The insulating rear cover of a starter solenoid carries both power terminals and houses the contacts. Distances run rearward from its face on the steel core; y points to the motor terminal and, seen from the core with y upward, x points right.

- Case: bore 50 mm; its 1 mm rim closes over the cap's edge 5 mm back.
- Two M8 studs at y = ±13 mm: heads 15 × 13 × 4.5 mm with contact faces at 7 mm, shanks 9.2 mm, O-rings of 1.5 mm cord. Tightening: 8 N m, 5 kN.
- Outside seats: motor side 24.7 mm, battery side 31.3 mm. Lugs are 18 mm wide; the battery's is clamped between two nuts, the motor's against the cap.
- Contact bridge, 34 × 15 mm, slides to the heads and mustn't turn. A 10 mm washer, 1 mm thick, lies behind it and needs 1.5 mm more for wear.
- Spring, 8.2 mm outside, seated at 21 mm. The 9 mm clip that it pushes on comes back to 10.2 mm.
- Flat seal, 46.6 × 1 mm, squeezed 20%.
- Lead posts (the bobbin's chimneys), 5.5 mm, reaching 7.5 mm back, at radius 17.5 mm, -25° and 155° from x.
- Small terminals, seated at 14.3 mm in line with the posts: at -25° the signal blade, 0.8 mm thick, on a 3 mm hollow rivet that its leads pass through; at 155° a 1 mm lead, soldered to a link that comes down the boss's side from the motor stud.
- Ground weld: a 0.6 mm wire on the core's face, at 20° from x and 13.5 to 18 mm from the axis.

Up to 90 °C, with splash; 200,000 a year.

Bolt load, heat and insulation together call for phenolic, which creeps less than a thermoplastic. It is moulded in one piece, in a two-part mould, with mostly 1° of draft and no undercuts.

- **Edge:** a 49.6 mm flange, 5 mm thick, goes under the rim; three notches let the rim be staked against turning. The gate sits on a flat 0.4 mm deep.
- **Seal:** its recess is 0.8 mm deep, inside a hard land.
- **Chamber:** 16 mm wide at its mouth, it guides the bridge with about 0.4 mm a side. Between the studs a trough leaves the washer 1.8 mm behind the closed bridge.
- **Studs:** pockets of 15.3 × 13.3 mm key the heads 2.9 mm deep, less beside the trough. The 11.6 mm glands leave 1.2 mm for the 1.5 mm cord: 20% squeeze.
- **Spring:** a tapered nest, 10.5 mm at its mouth.
- **Barrier:** 4.8 mm thick and 12.6 mm above the motor boss, it stops that lug from swinging to the battery side.

The motor boss carries its cable's clamp load, so that nut may need retightening.

CAD program (FreeCAD, mm):

```python
"""Cap. Here z points forward and the face on the core is at z = 6, so the brief's distances are 6 - z."""

from math import acos, cos, pi, radians, sin, sqrt, tan
import FreeCAD as App
import Part
from FreeCAD import Vector

CASE_D = 52
RIM_T = 1
RIM_R = 3.5
DENT_R, DENT_DEPTH, DENT_Z = 1.5, 1.1, 3.3  # the rim is staked into three notches in the cap, against the terminals' torque
SEAT_D = CASE_D - 2 * RIM_T
STEP_Z = 10.5
OVERTRAVEL = 1.5
CORE_T = 4.5
CORE_Z = STEP_Z - CORE_T
LEAD_R, LEAD_ANGLE, LEAD_HOLE = 17.5, 25, 5.8  # the leads pass through core and cap
LEAD_S = (LEAD_R * cos(radians(LEAD_ANGLE)), -LEAD_R * sin(radians(LEAD_ANGLE)))
LEAD_M = (-LEAD_S[0], -LEAD_S[1])
GROUND_ANGLE = 20
CHIMNEY_D = 5.5
BRIDGE_W = 15
INSULATOR_T = 1
CONTACT_Z = -1  # faces of the stud heads
CAP_D, DRAFT, CAP_EDGE = 45.8, 1, 1
CAP_FLANGE_D = SEAT_D - 0.4  # under the rolled rim
CAP_FLAT = 0.4  # the flange is gated on a flat so deep, and the gate's stub stays clear of the case
DECK_Z, SHOULDER_Z, BOSS_M_Z, BOSS_B_Z, BARRIER_Z = -8.3, -11.3, -18.7, -25.3, -31.3
BOSS_W, BOSS_R, BOSS_INSET, BARRIER_T = 23, 2, 0.2, 4.8
DECK_TOP, DECK_BOTTOM = 12.2, -16  # ends of the recess for the small terminals
GASKET_D = 46.6
GASKET_T = 1
GASKET_SQUEEZE = 0.2
RECESS_D, RECESS_Z = GASKET_D + 0.6, CORE_Z - GASKET_T + GASKET_SQUEEZE  # holds the seal; round it the cap lands hard on the core
CHAMBER_L, CHAMBER_W, CHAMBER_R, CHAMBER_Z = 40, BRIDGE_W + 1, 2.5, -2.6  # guides the bridge
TROUGH_Z = CONTACT_Z - INSULATOR_T - OVERTRAVEL - 0.3  # floor between the stud heads: the washer clears it until wear has used up the overtravel
NEST_D, NEST_Z, NEST_TAPER = 10.5, -15, 3.5  # holds the rod spring
RELIEF_D, RELIEF_R, RELIEF_Z = 9, 15.5, -4.5  # cores out the thick sides; one relief lies over the ground weld
LEAD_BORE, FUNNEL_L = 1.3, 3
STUD_Y = 13
STUD_HEAD_W, STUD_HEAD_H, STUD_HEAD_R, STUD_HEAD, STUD_PLAY = 15, 13, 2, 4.5, 0.3  # oblong heads, keyed in the cap
STUD_SHANK = 9.2  # thicker than the thread: the seal passes over that untouched
GLAND_D = 11.6
GLAND_L = 2.4
GLAND_ENTRY = 0.6  # lead-in
POCKET_Z = CONTACT_Z - STUD_HEAD
STRIP_T = 0.8
RIVET_GRIP = 6.2
RIVET_HOLE = 3.1
SOCKET_Z = DECK_Z - STRIP_T + RIVET_GRIP
SLOPE = tan(radians(DRAFT))
UP = Vector(0, 0, 1)


def cone(x, y, z, bottom_r, top_r, height):
    """An upright cone standing on the point."""
    return Part.makeCone(bottom_r, top_r, height, Vector(x, y, z))


def prism(points, direction):
    """A polygon, extruded."""
    return Part.Face(Part.makePolygon(points + points[:1])).extrude(direction)


def drafted(arcs, top, bottom):
    """A solid that narrows downwards; its outline is arcs (x, y, radius, start, end) and the lines between them."""
    sections = []
    for z in (top, bottom):
        inset = (top - z) * SLOPE
        curves = [
            Part.ArcOfCircle(Part.Circle(Vector(x, y, z), UP, radius - inset), start, end)
            for x, y, radius, start, end in arcs
        ]
        edges = []
        for curve, following in zip(curves, curves[1:] + curves[:1]):
            edges.append(curve.toShape())
            if not curve.EndPoint.isEqual(following.StartPoint, 1e-6):
                edges.append(Part.LineSegment(curve.EndPoint, following.StartPoint).toShape())
        sections.append(Part.Wire(edges))
    return Part.makeLoft(sections, True, True)


def pocket(y, top, bottom, width, length, radius):
    """A drafted pocket with rounded corners."""
    dx, dy = width / 2 - radius, length / 2 - radius
    corners = [
        (dx, y + dy, radius, 0, pi / 2),
        (-dx, y + dy, radius, pi / 2, pi),
        (-dx, y - dy, radius, pi, 3 * pi / 2),
        (dx, y - dy, radius, 3 * pi / 2, 2 * pi),
    ]
    return drafted(corners, top, bottom)


def dents(radius):
    """Three round-ended beads along the rim: over each stud, and by the signal blade."""
    foot = Vector(radius + DENT_Z * SLOPE, 0, 0)
    neck = Vector(radius, 0, DENT_Z)
    middle = Vector(radius / sqrt(2), 0, DENT_Z + radius / sqrt(2))
    tip = Vector(0, 0, DENT_Z + radius)
    profile = Part.Wire([
        Part.LineSegment(Vector(0, 0, 0), foot).toShape(),
        Part.LineSegment(foot, neck).toShape(),
        Part.Arc(neck, middle, tip).toShape(),
        Part.LineSegment(tip, Vector(0, 0, 0)).toShape(),
    ])
    bead = Part.Face(profile).revolve(Vector(0, 0, 0), UP, 360)
    at = CASE_D / 2 + DENT_R - DENT_DEPTH
    return [bead.translated(Vector(*p)) for p in ((0, -at, 0), (at, 0, 0), (0, at, 0))]


def cap_outside():
    r, flange_r = CAP_D / 2, CAP_FLANGE_D / 2
    at_deck = r - (RIM_T - DECK_Z) * SLOPE
    boss_end_r = at_deck - BOSS_INSET
    dx = BOSS_W / 2 - BOSS_R
    dy = sqrt((boss_end_r - BOSS_R) ** 2 - dx ** 2)
    turn = acos(dx / (boss_end_r - BOSS_R))
    plan = [
        (dx, dy, BOSS_R, 0, turn),
        (0, 0, boss_end_r, turn, pi - turn),
        (-dx, dy, BOSS_R, pi - turn, pi),
        (-dx, -dy, BOSS_R, pi, pi + turn),
        (0, 0, boss_end_r, pi + turn, 2 * pi - turn),
        (dx, -dy, BOSS_R, 2 * pi - turn, 2 * pi),
    ]
    bosses = drafted(plan, DECK_Z, BARRIER_Z)
    for side, top in ((1, BOSS_M_Z), (-1, BOSS_B_Z)):
        root = BARRIER_T / 2 + (top - BARRIER_Z) * SLOPE
        bosses = bosses.cut(prism(
            [
                Vector(-BOSS_W, side * BARRIER_T / 2, BARRIER_Z),
                Vector(-BOSS_W, side * root, top),
                Vector(-BOSS_W, side * r, top),
                Vector(-BOSS_W, side * r, BARRIER_Z),
            ],
            Vector(2 * BOSS_W, 0, 0),
        ))
    # all edges of the barrier and the boss faces, but not the barrier's roots
    edges = []
    for e in bosses.Edges:
        box = e.BoundBox
        if box.ZMax < BOSS_M_Z + 0.1 and (box.YLength > 0.01 or box.ZMax < BARRIER_Z + 0.1):
            edges.append(e)
    bosses = bosses.makeFillet(CAP_EDGE, edges)

    body = cone(0, 0, SHOULDER_Z, r - (RIM_T - SHOULDER_Z) * SLOPE, r, RIM_T + 0.2 - SHOULDER_Z)
    deck = prism(
        [
            Vector(-r, DECK_BOTTOM - 0.2, SHOULDER_Z),
            Vector(-r, DECK_TOP + 0.2, SHOULDER_Z),
            Vector(-r, DECK_TOP, DECK_Z),
            Vector(-r, DECK_BOTTOM, DECK_Z),
        ],
        Vector(2 * r, 0, 0),
    )
    flat = flange_r - CAP_FLAT
    gate = prism(  # the gate's flat
        [
            Vector(-flat, -r, CORE_Z),
            Vector(-CASE_D / 2, -r, CORE_Z),
            Vector(-CASE_D / 2, -r, 0),
            Vector(CORE_Z * SLOPE - flat, -r, 0),
        ],
        Vector(0, 2 * r, 0),
    )
    flange = Part.makeCylinder(flange_r, CORE_Z - RIM_T, Vector(0, 0, RIM_T))
    flange = flange.makeFillet(
        flange_r + RIM_R - CASE_D / 2,
        [e for e in flange.Edges if e.BoundBox.ZMax < RIM_T + 0.1],
    )
    flange.rotate(Vector(0, 0, 0), UP, 180)  # the seam lies at the gate's flat
    outside = flange.fuse(body).cut(deck).fuse(bosses)
    for dent in dents(DENT_R + RIM_T):
        outside = outside.cut(dent)
    return outside.cut(gate)


cap = cap_outside()
# the seal's recess, contact chamber, trough, spring nest and stud pockets
cap = cap.cut(Part.makeCylinder(RECESS_D / 2, GASKET_T, Vector(0, 0, RECESS_Z)))
cap = cap.cut(pocket(0, RECESS_Z, CHAMBER_Z, CHAMBER_W, CHAMBER_L, CHAMBER_R))
trough_top = (STUD_HEAD_W + STUD_PLAY) / 2
trough_floor = trough_top - (CHAMBER_Z - TROUGH_Z) * SLOPE
cap = cap.cut(prism(
    [
        Vector(-trough_top, -STUD_Y, CHAMBER_Z),
        Vector(trough_top, -STUD_Y, CHAMBER_Z),
        Vector(trough_floor, -STUD_Y, TROUGH_Z),
        Vector(-trough_floor, -STUD_Y, TROUGH_Z),
    ],
    Vector(0, 2 * STUD_Y, 0),
))
nest_bottom_r = NEST_D / 2 - (TROUGH_Z - NEST_Z) * tan(radians(NEST_TAPER))
cap = cap.cut(cone(0, 0, NEST_Z, nest_bottom_r, NEST_D / 2, TROUGH_Z - NEST_Z))
for y, top in ((STUD_Y, BOSS_M_Z), (-STUD_Y, BOSS_B_Z)):
    bore = (STUD_SHANK + STUD_PLAY) / 2
    cap = cap.cut(pocket(y, CHAMBER_Z, POCKET_Z, STUD_HEAD_W + STUD_PLAY, STUD_HEAD_H + STUD_PLAY, STUD_HEAD_R))
    cap = cap.cut(cone(0, y, POCKET_Z - GLAND_L, GLAND_D / 2, GLAND_D / 2 + GLAND_L * SLOPE, GLAND_L))
    cap = cap.cut(cone(0, y, POCKET_Z - GLAND_ENTRY, GLAND_D / 2, (GLAND_D + GLAND_ENTRY) / 2, GLAND_ENTRY))
    cap = cap.cut(cone(0, y, top, bore, bore + (POCKET_Z - top) * SLOPE * 0.6, POCKET_Z - top))
# sockets for the bobbin's chimneys, lead holes and reliefs
for lead, bore in ((LEAD_M, LEAD_BORE), (LEAD_S, RIVET_HOLE)):
    cap = cap.cut(cone(*lead, SOCKET_Z, CHIMNEY_D / 2, LEAD_HOLE / 2, RECESS_Z - SOCKET_Z))
    cap = cap.cut(cone(*lead, DECK_Z, bore / 2, bore / 2 + 0.1, SOCKET_Z - DECK_Z))
cap = cap.cut(cone(*LEAD_M, SOCKET_Z - FUNNEL_L, LEAD_BORE / 2, CHIMNEY_D / 2, FUNNEL_L))
relief_l = RECESS_Z - RELIEF_Z
for angle in (GROUND_ANGLE, GROUND_ANGLE + 180):
    x, y = RELIEF_R * cos(radians(angle)), RELIEF_R * sin(radians(angle))
    cap = cap.cut(cone(x, y, RELIEF_Z, RELIEF_D / 2 - relief_l * SLOPE, RELIEF_D / 2, relief_l))

result = cap.removeSplitter()
Part.show(result)
```
